Please design the top of a robot's upper arm, which carries the elbow drive. Take the elbow axis as y and the tube axis as z, from their crossing.

- Tube, at z = −124: spigot Ø92 × 3, twelve M5 and a 4 mm dowel on 107. Inside it, a cable plate Ø76 × 5 on two M4, 63 apart.
- Reducer, seated at y = 71: flange Ø110, body Ø90 × 27.5, twelve M4 and a 3 mm dowel on 102.
- Gear case, seated at y = 41 from the other side: spigot Ø90 × 1.7. It must be coaxial with the reducer. Four M4: x ±24.5, z 45 and x ±17, z −50.
- Cover, four M4: its joint crosses the axis at y = −8 and leans 33°, top toward the reducer.
- Zero plate, at x = 78, y = 49.5: two M3, 12 apart.

From y = 56 the next link turns round the reducer with a Ø114 bore. Its face reaches 72 from the elbow axis; one lug, at y = 59, reaches 93. Peak torque is 178 N m; 190 N hangs up to about 200 mm beside the tube. Oily mist; 200 yearly.

The reducer and the gear case must share one axis, or their gears run out of mesh. So both centre in a single Ø90 bore, cut right through a 30 mm deep ring between the two seats. That ring also carries the 178 N m into the walls.

The rest is a 5.5 mm shell round the drive and the cables. It is open along the slanted joint, which lets gear case and motor go in from outside. At 200 a year I sand cast it in A356, and the open side serves as the core's print, so the core is well held.

Out to 88 from the elbow axis, only a Ø110 nose remains beyond y = 55. That leaves 1 mm to the face of the next link and 2 mm all round inside its bore. Below that the casting swells to y = 58.5 at the foot. Where the link's lug sweeps past, it stands no further out than y = 57, which leaves the lug 2 mm. The foot has a Ø92 socket, 5 deep, and two lugs for the cable plate. The zero plate gets a pad of its own. The fits are milled from five sides, and the casting is tumbled and painted.

CAD program (build123d, mm):

```python
"""Arm head."""

import math
from bisect import bisect
from collections import namedtuple
from functools import cache
from itertools import accumulate
from build123d import *

J2_X, J2_Z = 80, 460  # shoulder, from J1 on the floor
UPPER_ARM, FOREARM = 740, 610  # J2 to J3, J3 to J5
ARM_Y, WRIST_Y = -130, 99  # upper tube and J6, beside the centre plane
J3_Z, J5_X = J2_Z + UPPER_ARM, J2_X + FOREARM
STOCK, DRAFT = 2.5, 1.1  # on cast faces that are machined; degrees from the parting
J1_SEAT = 283
J2_SEAT = -57
ROOT_TOP = 107
Tube = namedtuple("Tube", "length flange_r flange_t end_r waist_r wall spigot bore pcd screws hollow")
HEAD_BOTTOM, NECK_X, RING_X, KNUCKLE_X = -124, 139, 154, -51  # the head's flange, the elbow's neck and the adapter ring from J3; the knuckle's flange from J5
UPPER = Tube(UPPER_ARM - ROOT_TOP + HEAD_BOTTOM, 58.5, 12, 48.3, 43, 5.5, 92, 80, 107, 12, (84, 110, 400, 40, 4.5))
FORE = Tube(FOREARM + KNUCKLE_X - RING_X, 48.5, 11, 38, 34.5, 4.5, 70, 61, 86, 8, (66, 85, 320, 44, 4))
SOCKET_L = 5
HEAD = [(-127, 58.5, 58.5, 58.5, 2), (-110, 58.5, 58.5, 58.5, 2), (-94, 59.5, 57, 60.5, 2.3), (-76, 62, 54, 63.5, 3), (-50, 64, 52, 65.5, 3.7), (-10, 64, 50, 64.5, 4), (30, 63, 50, 61, 4),
        (50, 61, 50, 54, 4), (62, 57, 49, 44, 4), (70, 50, 46, 31, 4), (74.5, 42, 40, 13, 3.4)]
HEAD_COLLAR, COLLAR_BLEND = [(46, 8), (52, 18), (64, 33), (70, 46), (71.5, 56), (71.5, 80)], 14  # radius, y
HEAD_RIM, J3_SEAT, HEAD_PAD, HEAD_WALL = 55, 71, 41, 5.5
SEAM_Y, SEAM_SLANT = -8, 33  # the cover's joint crosses J3 here, and leans by this angle
HEAD_SCREWS = [(-36, 71), (36, 71), (-32.5, -86.5), (32.5, -86.5)]  # in the plane of that joint
ZERO_X, ZERO_Y, ZERO_PLATE, ZERO_PITCH, PAD_BLEND = 78, 49.5, (10, 22, 1.5), 12, 4  # zero plate on its pad
J4_SEAT = 123
J5_SEAT = 46.5
PLATE_X = 64
Reducer = namedtuple("Reducer", "od flange pcd m body depth out end bore shaft out_d out_pcd out_m in_d in_pcd in_m recess grams")
SIZE_32 = Reducer(142, 10, 132, 5, 115, 32.5, 25, 39.5, 36, 44, 97, 72, 5, 54, 45, 4, 60, (3060, 1000, 275))
SIZE_40 = SIZE_32._replace(body=122, depth=59, end=66, out_m=6, grams=(2500, 1600, 950))
SIZE_25 = Reducer(110, 9, 102, 4, 90, 27.5, 21, 33.5, 29, 35, 76, 57, 4, 42, 35.5, 3, 46, (1540, 430, 130))
SIZE_20 = Reducer(90, 7, 84, 3, 74, 24.5, 20, 30.5, 21, 27, 64, 50, 3, 35, 28, 3, 36, (950, 290, 110))
SIZE_17 = Reducer(80, 7, 74, 3, 64, 28.5, 20, 35.5, 19, 24, 54, 40, 3, 32, 25.5, 3, 32, (700, 210, 80))
J6_FLANGE = 5
J6_PCD = 65
Motor = namedtuple("Motor", "frame flange pilot pcd m shaft shaft_l key length grams")
M400 = Motor(60, 7, 50, 70, 5, 11, 30, (4, 1.5, 22), 114, 1550)
CASE_END = 57
CASE_SCREWS = [(-24.5, 45), (24.5, 45), (-17, -50), (17, -50)]
HARNESS_T = 5
HARNESS_PITCH = 63
HARNESS_LUG = (13, 15)
X, Y, Z = Vector(1, 0, 0), Vector(0, 1, 0), Vector(0, 0, 1)
TAPER = math.tan(math.radians(DRAFT))


def polar(r, degrees):
    return r * math.cos(math.radians(degrees)), r * math.sin(math.radians(degrees))


def ring(pcd, count, start=0):
    return [polar(pcd / 2, start + k * 360 / count) for k in range(count)]


def flipped(plane):
    return Plane(plane.origin, plane.x_dir, -plane.z_dir)


def across_y(y, x=0, z=0):
    """A plane square to y, in which a sketch's x and y are the product's x and z; it looks toward -y."""
    return Plane((x, y, z), X, -Y)


def toward_y(y, x=0, z=0):
    """A plane square to y that looks toward +y."""
    return Plane((x, y, z), X, Y)


def across_x(x, y=0, z=0):
    """A plane square to x, in which a sketch's x and y are the product's y and z; it looks toward +x."""
    return Plane((x, y, z), Y, X)


def even(rows, count):
    """Rows at even steps, on curves that pass through the given ones and never overshoot them."""
    steps = [math.hypot(b[0] - a[0], max(abs(v - u) for u, v in zip(a[1:], b[1:]))) for a, b in zip(rows, rows[1:])]
    rates = [[(v - u) / h for u, v in zip(a, b)] for a, b, h in zip(rows, rows[1:], steps)]
    slopes = [rates[0], *([2 * p * q / (p + q) if p * q > 0 else 0 for p, q in zip(a, b)] for a, b in zip(rates, rates[1:])), rates[-1]]
    out = []
    for i in range(count):
        s, k = i * sum(steps) / (count - 1), 0
        while k < len(steps) - 1 and s > steps[k]:
            s, k = s - steps[k], k + 1
        t, h = s / steps[k], steps[k]
        out.append([(1 + 2 * t) * (1 - t) ** 2 * a + t * (1 - t) ** 2 * h * p + t * t * (3 - 2 * t) * b + t * t * (t - 1) * h * q for a, b, p, q in zip(rows[k], rows[k + 1], slopes[k], slopes[k + 1])])
    return out


def spaced(points, count):
    """So many points at even distances along a fine line of points, ends included."""
    run = [0, *accumulate((b - a).length for a, b in zip(points, points[1:]))]
    spots = [(bisect(run, s := run[-1] * k / (count - 1)) - 1, s) for k in range(1, count - 1)]
    return [points[0], *(points[i] + (points[i + 1] - points[i]) * ((s - run[i]) / (run[i + 1] - run[i])) for i, s in spots), points[-1]], run[-1]


def oval(plane, u0, u1, v0, v1, fullness=2, lean=0):
    """An outline from u0 to u1 and v0 to v1, widest at v = 0: 2 is an ellipse, 3 full, 6 nearly square; (above, below) if they differ. Its halves lean in, for draft."""
    u, a, edges = (u0 + u1) / 2, (u1 - u0) / 2, []
    for b, full in zip((v1, v0), fullness if isinstance(fullness, tuple) else (fullness, fullness)):
        turns = [k * math.pi / 200 for k in range(201)]
        rise = [math.sin(t) ** (2 / full) if 0 < k < 200 else 0 for k, t in enumerate(turns)]
        fine = [Vector(u + (a - lean * abs(b) * r) * math.copysign(abs(math.cos(t)) ** (2 / full), math.cos(t)), b * r) for t, r in zip(turns, rise)]
        points, length = spaced(fine, 15)
        ways = [Vector(-lean * abs(b), way * b).normalized() * (length / 14) for way in (1, -1)]
        edges.append(Edge.make_spline(points, ways, parameters=list(range(15)), scale=False))
    return plane * Wire(edges)


def lofted(outline, rows, count=16):
    """A smooth solid through the outlines that the rows give."""
    return Solid.make_loft([outline(*row) for row in even(rows, count)])


def turned(profile, axis=Axis.Z, smooth=()):
    """A solid of revolution from (radius, place along the axis) points; the points from smooth[0] to smooth[1] lie on one curve."""
    out = {(1, 0, 0): Z, (0, 1, 0): -Z, (0, 0, 1): X}[tuple(axis.direction)]
    points = [axis.position + out * r + axis.direction * h for r, h in profile]
    first, last = smooth or (0, 0)
    edges = [Edge.make_line(a, b) for k, (a, b) in enumerate(zip(points, points[1:] + points[:1])) if not first <= k < last]
    return Solid.revolve(Face(Wire(edges + ([Edge.make_spline(points[first:last + 1])] if smooth else []))), 360, axis)


def solid_of(profile, axis=Axis.Z, smooth=False):
    """The same for a profile that is closed to the axis at both ends."""
    return turned([(0, profile[0][1]), *profile, (0, profile[-1][1])], axis, (1, len(profile)) if smooth else ())


def prism(plane, face, start, end):
    return Solid.extrude(plane.offset(start) * face, plane.z_dir * (end - start))


def disc(r):
    return Face(Wire.make_circle(r))


def slab(u, v, r):
    """A rectangle with round corners, between two values each way."""
    corners = Face(Wire.make_polygon([(u[0], v[0]), (u[1], v[0]), (u[1], v[1]), (u[0], v[1])]))
    return corners.fillet_2d(r, corners.vertices())


def belted(circles):
    """The outline of a band drawn round circles (x, y, radius), which are listed anticlockwise."""
    runs = []
    for (x, y, r), (u, v, s) in zip(circles, circles[1:] + circles[:1]):
        n = Vector(*polar(1, math.degrees(math.atan2(v - y, u - x) - math.acos((r - s) / math.hypot(u - x, v - y)))))
        runs.append((Vector(x, y) + n * r, Vector(u, v) + n * s))
    arcs = [Edge.make_tangent_arc(b, b - a, c) for (a, b), (c, _) in zip(runs, runs[1:] + runs[:1])]
    return Face(Wire([edge for run, arc in zip(runs, arcs) for edge in (Edge.make_line(*run), arc)]))


def rod(plane, d, start, end):
    return Solid.make_cylinder(d / 2, end - start, plane.offset(start))


def beyond(plane, size=700):
    """All that lies on the side toward which the plane looks."""
    return Solid.make_box(size, size, size, Plane(plane.from_local_coords((-size / 2, -size / 2, 0)), plane.x_dir, plane.z_dir))


def drafted(plane, pull, size=700):
    """The same beyond a ridge that lies in the parting, and falls away from it for the pattern to draw."""
    ridge = Face(Wire.make_polygon([(0, 0), (size / 2, -TAPER * size / 2), (size / 2, size), (-size / 2, size), (-size / 2, -TAPER * size / 2)]))
    return prism(Plane(plane.origin, pull, pull.cross(plane.z_dir)), ridge, -size / 2, size / 2)


def bored(plane, *steps, lead=0.5, rise=6):
    """A stepped bore below the plane: (diameter, depth) from the mouth on, each with a lead-in."""
    profile, top = [(0, rise), (steps[0][0] / 2 + lead, rise)], 0
    for d, depth in steps:
        profile += [(d / 2 + lead, -top), (d / 2, -top - lead), (d / 2, -depth)]
        top = depth
    return plane.location * turned([*profile, (0, -top)])


AT_TURRET, AT_ROOT = Pos(J2_X, 0, J2_Z), Pos(J2_X, ARM_Y, J2_Z)
AT_UPPER, AT_HEAD = AT_ROOT * Pos(0, 0, ROOT_TOP), Pos(J2_X, ARM_Y, J3_Z)
AT_ELBOW, AT_KNUCKLE, AT_WRIST = Pos(J2_X, 0, J3_Z), Pos(J5_X, 0, J3_Z), Pos(J5_X, WRIST_Y, J3_Z)
AT_FORE = AT_ELBOW * Plane((RING_X, 0, 0), Z, X).location * Rot(0, 0, 180)
SEAM = Plane((0, SEAM_Y, 0), X, (0, *polar(1, 180 - SEAM_SLANT)))
UNDER = flipped(Plane.XY)
AT_ZERO = AT_HEAD * across_x(ZERO_X, ZERO_Y).location
AT_CASE = AT_HEAD * across_y(HEAD_PAD).location
AT_REDUCER = {1: Pos(0, 0, J1_SEAT), 2: AT_TURRET * across_y(J2_SEAT).location, 3: AT_HEAD * toward_y(J3_SEAT).location,
              4: AT_ELBOW * across_x(J4_SEAT).location, 5: AT_KNUCKLE * toward_y(J5_SEAT).location, 6: AT_WRIST * across_x(PLATE_X).location}
REDUCERS = {1: SIZE_32, 2: SIZE_40, 3: SIZE_25, 4: SIZE_20, 5: SIZE_17}
Screws = namedtuple("Screws", "at points m length grip through fine", defaults=[0, 0])
PITCH = {3: 0.5, 4: 0.7, 5: 0.8, 6: 1, 8: 1.25, 10: 1.5}
POINT = math.tan(math.radians(20))  # of a 140 degree drill
TWELVE = 15
FLANGE = {j: Screws(AT_REDUCER[j], ring(u.pcd, 12, TWELVE), u.m, {5: 20, 4: 16, 3: 12}[u.m], u.flange) for j, u in REDUCERS.items()}
FLANGE[6] = Screws(AT_REDUCER[6], ring(J6_PCD, 8, 22.5), 4, 12, J6_FLANGE)
ROOT_JOINT = Screws(AT_UPPER, ring(UPPER.pcd, UPPER.screws, 15), 5, 25, UPPER.flange_t)
HEAD_JOINT = ROOT_JOINT._replace(at=AT_UPPER * UNDER.offset(-UPPER.length).location)
RING_JOINT = Screws(AT_FORE, ring(FORE.pcd, FORE.screws, 22.5), 5, 20, FORE.flange_t, RING_X - NECK_X - 1)
KNUCKLE_JOINT = RING_JOINT._replace(at=AT_FORE * UNDER.offset(-FORE.length).location, through=0)
PIN_L, PIN_FIT = {3: 8, 4: 12, 6: 14}, 0.02  # ISO 2338; tight in one piece, free in the other
PIN_PLAY = 0.2
Pins = namedtuple("Pins", "at points d grip below above", defaults=[-PIN_FIT, PIN_FIT])
DOWELS = [Pins(joint.at, [(0, way * tube.pcd / 2)], 4, tube.flange_t) for joint, tube, way in ((ROOT_JOINT, UPPER, -1), (HEAD_JOINT, UPPER, -1), (RING_JOINT, FORE, 1), (KNUCKLE_JOINT, FORE, -1))]
FLANGE_PINS = {j: Pins(AT_REDUCER[j], [(-u.pcd / 2, 0)], 3, u.flange, above=PIN_PLAY) for j, u in REDUCERS.items()} | {6: Pins(AT_REDUCER[6], [(J6_PCD / 2, 0)], 3, J6_FLANGE, above=PIN_PLAY)}
FLANGE_PINS[1] = FLANGE_PINS[1]._replace(below=PIN_FIT)  # in the grey iron base, which a press would crack, the dowel is set in retaining compound
HEAD_COVER_SCREWS = Screws(AT_HEAD * SEAM.location, HEAD_SCREWS, 4, 10, 3.5)
ZERO_SCREWS = Screws(AT_ZERO, [(0, -ZERO_PITCH / 2), (0, ZERO_PITCH / 2)], 3, 6, ZERO_PLATE[2])
HARNESS_SCREWS = [Screws(joint.at * Pos(0, 0, -SOCKET_L), ring(HARNESS_PITCH, 2), 4, 12, HARNESS_T) for joint in (ROOT_JOINT, HEAD_JOINT)]
CASE_BOLTS = Screws(AT_CASE, CASE_SCREWS, 4, 20, 12)


def pitch_of(screws):
    return screws.fine or PITCH[screws.m]


def depths(screws):
    """How deep a set's holes are tapped, and drilled."""
    p = pitch_of(screws)
    tapped = screws.through + 2 * p if screws.through else math.ceil(2 * (screws.length - screws.grip + 1.6 * p)) / 2
    return tapped, tapped + math.ceil(4 * p) / 2


def face_of(screws, piece):
    """A set's tapped face, in a piece's own coordinates."""
    return Plane(piece.inverse() * screws.at)


def spread(shape, plane, points):
    return [plane.location * Pos(*point) * shape for point in points]


def tapped(piece, *sets):
    """The tapped holes of these sets, for the piece that lies there."""
    holes = []
    for screws in sets:
        (tap, drill), r, core = depths(screws), screws.m / 2, (screws.m - pitch_of(screws)) / 2
        holes += spread(solid_of([(r, 0.5), (r, -tap), (core, -tap), (core, -drill), (0.01, -drill - core * POINT)]), face_of(screws, piece), screws.points)
    return holes


def posts(piece, screws, d, below, above):
    """Bosses round a set's holes, with a tapered end below."""
    return spread(solid_of([(d / 4, -below - d / 4), (d / 2, -below), (d / 2, above)]), face_of(screws, piece), screws.points)


def lugs(piece, screws):
    """Lugs that reach in from a flange's bore to a harness plate's screws, with stock on top."""
    width, depth = HARNESS_LUG
    return [prism(face_of(screws, piece), belted([(x, y, width / 2), (1.3 * x, 1.3 * y, width / 2 + 1.5)]), -depth, STOCK) for x, y in screws.points]


def reamed(d, depth):
    """A reamed hole below z = 0, with its drill's run-out."""
    r = d / 2
    return solid_of([(r, 0.5), (r, -depth), (r - 0.1, -depth), (r - 0.1, -depth - 1), (0.01, -depth - 1 - (r - 0.1) * POINT)])


def pinned(piece, *sets, spare=0):
    """The holes of these dowels in the piece below."""
    return [hole for pins in sets for hole in spread(reamed(pins.d + pins.below, PIN_L[pins.d] / 2 + spare), face_of(pins, piece), pins.points)]


def head_body(wall=0):
    rows = [(z - wall * min(1, max(0, z - 30) / 40), outer - wall, inner - wall, half - wall * (1 if z < 65 else 0.5), full) for z, outer, inner, half, full in HEAD]
    return lofted(lambda z, outer, inner, half, full: oval(Plane((0, 0, z), Y, Z), -outer, inner, -half, half, full, TAPER * min(1.5, full - 2)), rows, 22)


HEAD_TURNED = 88  # the rim is faced out to this radius
CASE_FOOT = slab((-M400.frame / 2 - 1.5, M400.frame / 2 + 1.5), (-CASE_END - 1.5, CASE_END + 1.5), 10.2)


@cache
def head_skin():
    with BuildPart() as head:
        add(head_body())
        add(solid_of(HEAD_COLLAR, Axis.Y, True))
        fillet(head.edges(Select.NEW), COLLAR_BLEND)
        add(prism(toward_y(HEAD_RIM), disc(HEAD_TURNED - 1.5) - disc(SIZE_25.od / 2 + 1.5), 0, 50) & drafted(toward_y(HEAD_RIM + STOCK + 0.7), X), mode=Mode.SUBTRACT)
        add(Solid.make_loft([across_x(x) * slab((ZERO_Y - 7 - g, HEAD_RIM + 1.5 + g / 10), (-13 - g, 13 + g), 3 + g).outer_wire() for x, g in ((ZERO_X + 2, 0), (60, 4))]))  # pad of the zero plate, high enough to carry the riser
        fillet(head.edges(Select.NEW), PAD_BLEND)
        add([drafted(UNDER.offset(STOCK - HEAD_BOTTOM), X), drafted(toward_y(J3_SEAT + STOCK), X), drafted(Plane.XY.offset(HEAD[-1][0] - 0.1), X)], mode=Mode.SUBTRACT)
    return head.part


@cache
def head_room():
    with BuildPart() as room:
        add(head_body(HEAD_WALL))
        add(rod(toward_y(HEAD_PAD - 2), 2 * 72, 0, 30), mode=Mode.SUBTRACT)  # the wall that carries reducer and gear case
        add(beyond(UNDER.offset(-HEAD_BOTTOM - 18)), mode=Mode.SUBTRACT)
        add(posts(AT_HEAD, HEAD_COVER_SCREWS, 11, 11, 8), mode=Mode.SUBTRACT)
        add([rod(Plane.XY, UPPER.bore, HEAD_BOTTOM - 8, HEAD_BOTTOM + 25), rod(toward_y(HEAD_PAD - 6), SIZE_25.body - 2 * STOCK, 0, 45)])
        add(lugs(AT_HEAD, HARNESS_SCREWS[1]), mode=Mode.SUBTRACT)
    return room.part


@cache
def make_arm_head():
    nose = SIZE_25.od / 2
    with BuildPart() as head:
        add(head_skin())
        add(head_room(), mode=Mode.SUBTRACT)
        add([beyond(SEAM), beyond(UNDER.offset(-HEAD_BOTTOM)), beyond(across_x(ZERO_X))], mode=Mode.SUBTRACT)
        add([turned([(0, J3_SEAT), (nose, J3_SEAT), (nose, HEAD_RIM), (HEAD_TURNED, HEAD_RIM), (HEAD_TURNED, 90), (0, 90)], Axis.Y), prism(across_y(HEAD_PAD), CASE_FOOT, 0, 30)], mode=Mode.SUBTRACT)
        add([bored(toward_y(J3_SEAT), (SIZE_25.body, J3_SEAT - HEAD_PAD + 3)), bored(UNDER.offset(-HEAD_BOTTOM), (UPPER.spigot, SOCKET_L))], mode=Mode.SUBTRACT)
        add(tapped(AT_HEAD, FLANGE[3], HEAD_JOINT, HEAD_COVER_SCREWS, ZERO_SCREWS, CASE_BOLTS, HARNESS_SCREWS[1]) + pinned(AT_HEAD, DOWELS[1], FLANGE_PINS[3]), mode=Mode.SUBTRACT)
    return head.part


result = make_arm_head()
```
